Each clamp carries two of these pads, 120,000 a year, and each presses on the work with up to 2 kN, sometimes across a hole of 20 mm. The pad hangs on the tip of a jaw 7.0 or 7.3 mm thick, by a 4.5 mm rivet that floats in a 5.3 mm hole; the tip is rounded at 9.4 mm radius about that hole, with flanks that allow 33° of tilt each way, and it is the tip, not the rivet, that must push the pad. Only the middle 3 mm of the tip's thickness is square and bears; the rest slopes away at 5°. It has to grip oily or painted steel without slipping, in spatter and damp.

The pad needs a broad face, and ears close to a narrow jaw. Folding gives both from one strip: two wings double back over the face and turn up as ears 7.7 mm apart, which clears the thicker jaw by 0.2 mm a side. Such tight folds need soft steel, so I use 2 mm DC01 and carburise it after forming. With the tip bearing on 3 mm and the grooves leaving 1.85 mm of steel, I estimate 970 MPa over a 20 mm hole, which a 0.4 mm case should carry; this is to be tested.

The face is 30 mm across and 29 mm over the folds. Its back lies 9.46 mm from the rivet holes, just beyond the 9.4 mm tip, and the floating rivet lets the tip close that last gap and take the force.

The 4.7 mm holes are drilled through both ears in line. Shallow grooves, 0.15 mm deep at 2 mm pitch, are coined both ways across the face for grip.

The part in FreeCAD (millimetres):

```python
"""Swivel pad. Its face lies on z = 0, its rivet along y."""

import math

import FreeCAD as App
import Part
from FreeCAD import Vector

PAD_Y = 11.5
PLAY = 0.2  # on a rivet's shank, and on each side of a jaw
JAW_T = 7
BRAZE_GAP = 0.05
FIXED_JAW_T = JAW_T + 2 * (PLAY - BRAZE_GAP)  # the thicker of the two jaws
PAD_T, HEM_R = 2, 1
PAD_D, PAD_W, PAD_HALF, PAD_EAR_END, EAR_BEND_R = 30, 18, 14.5, 18.5, 1
PAD_GAP = 0.04  # from each face to the plane midway between the two pads' rivets, with the clamp closed
PAD_HOLE_Z = PAD_Y - PAD_GAP
PAD_CHEEK = FIXED_JAW_T / 2 + PLAY + PAD_T
GROOVES, GROOVE_PITCH, GROOVE_W, GROOVE_DEPTH = 9, 2, 0.6, 0.15  # a knurl, coined both ways across the face
PAD_RIVET = (4.5, 7.2, 1.8, 2 * PAD_CHEEK)
PAD_HOLE = PAD_RIVET[0] + PLAY

hem, fold, ear = PAD_T + HEM_R, PAD_HALF - PAD_T - HEM_R, PAD_CHEEK - PAD_T


def prism(points, direction):
    """Extrude a closed outline: two points make a line, three an arc."""
    edges = [
        Part.Arc(*p).toShape() if len(p) == 3 else Part.makeLine(*p)
        for p in points
    ]
    return Part.Face(Part.Wire(edges)).extrude(direction)


def yz(y, z):
    return Vector(-PAD_W, y, z)


bend_y, bend_z = PAD_CHEEK + EAR_BEND_R, 2 * hem + EAR_BEND_R
outer = EAR_BEND_R * math.sqrt(0.5)
inner = (EAR_BEND_R + PAD_T) * math.sqrt(0.5)

wing = prism(  # one wing: hem, leg and ear
    [
        (yz(0, 0), yz(fold, 0)),
        (yz(fold, 0), yz(fold + hem, hem), yz(fold, 2 * hem)),
        (yz(fold, 2 * hem), yz(bend_y, 2 * hem)),
        (yz(bend_y, 2 * hem), yz(bend_y - outer, bend_z - outer), yz(PAD_CHEEK, bend_z)),
        (yz(PAD_CHEEK, bend_z), yz(PAD_CHEEK, PAD_EAR_END + 1)),
        (yz(PAD_CHEEK, PAD_EAR_END + 1), yz(ear, PAD_EAR_END + 1)),
        (yz(ear, PAD_EAR_END + 1), yz(ear, bend_z)),
        (yz(ear, bend_z), yz(bend_y - inner, bend_z - inner), yz(bend_y, 2 * hem - PAD_T)),
        (yz(bend_y, 2 * hem - PAD_T), yz(fold, 2 * hem - PAD_T)),
        (yz(fold, 2 * hem - PAD_T), yz(fold + HEM_R, hem), yz(fold, PAD_T)),
        (yz(fold, PAD_T), yz(0, PAD_T)),
        (yz(0, PAD_T), yz(0, 0)),
    ],
    Vector(2 * PAD_W, 0, 0),
)
wings = wing.fuse(wing.mirror(Vector(0, 0, 0), Vector(0, 1, 0))).removeSplitter()

bottom_left = Vector(-PAD_W / 2, -PAD_D, -PAD_W / 2)
bottom_right = Vector(PAD_W / 2, -PAD_D, -PAD_W / 2)
top_right = Vector(PAD_W / 2, -PAD_D, PAD_EAR_END - PAD_W / 2)
top_left = Vector(-PAD_W / 2, -PAD_D, PAD_EAR_END - PAD_W / 2)
side = prism(
    [
        (bottom_left, bottom_right),
        (bottom_right, top_right),
        (top_right, Vector(0, -PAD_D, PAD_EAR_END), top_left),
        (top_left, bottom_left),
    ],
    Vector(0, 2 * PAD_D, 0),
)
side = side.cut(
    Part.makeCylinder(PAD_HOLE / 2, 2 * PAD_D, Vector(0, -PAD_D, PAD_HOLE_Z), Vector(0, 1, 0))
)

flat = math.sqrt((PAD_D / 2) ** 2 - fold**2)  # half the length of the face's straight edges
face = prism(
    [
        (Vector(-flat, -fold, 0), Vector(flat, -fold, 0)),
        (Vector(flat, -fold, 0), Vector(PAD_D / 2, 0, 0), Vector(flat, fold, 0)),
        (Vector(flat, fold, 0), Vector(-flat, fold, 0)),
        (Vector(-flat, fold, 0), Vector(-PAD_D / 2, 0, 0), Vector(-flat, -fold, 0)),
    ],
    Vector(0, 0, PAD_T),
)

length = GROOVES * GROOVE_PITCH
grooves = Part.makeCompound(
    [
        Part.makeBox(
            length,
            GROOVE_W,
            GROOVE_DEPTH,
            Vector(-length / 2, (i - (GROOVES - 1) / 2) * GROOVE_PITCH - GROOVE_W / 2, 0),
        )
        for i in range(GROOVES)
    ]
)
cross_grooves = grooves.copy()
cross_grooves.rotate(Vector(0, 0, 0), Vector(0, 0, 1), 90)

result = (
    wings.common(side)
    .fuse(face)
    .removeSplitter()
    .cut(grooves)
    .cut(cross_grooves)
    .removeSplitter()
)
Part.show(result)
```
